The screen head of a serving robot is turned by hand and must stay where it is left. Two hinges hold it by friction alone, and this part makes that friction.

- In each hinge a flat steel leg, with a round end 22 mm across, turns about a fixed sleeve of 11.9 mm diameter.
- On both sides of the leg is a 3 mm gap to a fixed steel face; the outer face is painted. One of these parts fills each gap.
- Springs press the stack together with 450 N.
- The two hinges together must resist with about 2.8 N m, smoothly and without a jerk at the start.
- No grease, since the hinge sits above food. Room temperature, years of daily use.
- 4,000 a year, four to a robot.

Dry, smooth friction against steel points to acetal, whose starting friction is close to its sliding friction. The part is a plain ring, laser-cut from 3 mm sheet, so the sheet's own thickness fills the gap and nothing is machined.

The outside is 22 mm, like the leg's end, so the whole ring is pressed. The bore is 12.3 mm and runs free on the sleeve. The mean friction radius is then 8.8 mm. Each ring slips on one of its faces, so four faces work: 4 × 450 N × 0.0088 m × 0.18 = 2.85 N m. The 0.18 is my assumption for dry acetal on steel, to be tested on a sample hinge. It does not cover the painted outer face, where the ring can slip on the paint and wear it off: that steel plate must be zinc-plated instead of painted before the hinge is built.

The pressure is 450 N / 261 mm² = 1.7 MPa, low enough for the ring to keep its thickness, and with it the springs' force.

The model, in CadQuery:

```python
"""Friction washer."""

import cadquery as cq

YOKE_LEG = 22
SLEEVE_D = 12
FRICTION_T = 3

bore = SLEEVE_D + 0.3
outside = YOKE_LEG
t = FRICTION_T

result = cq.Workplane("XY").circle(outside / 2).circle(bore / 2).extrude(t)
```
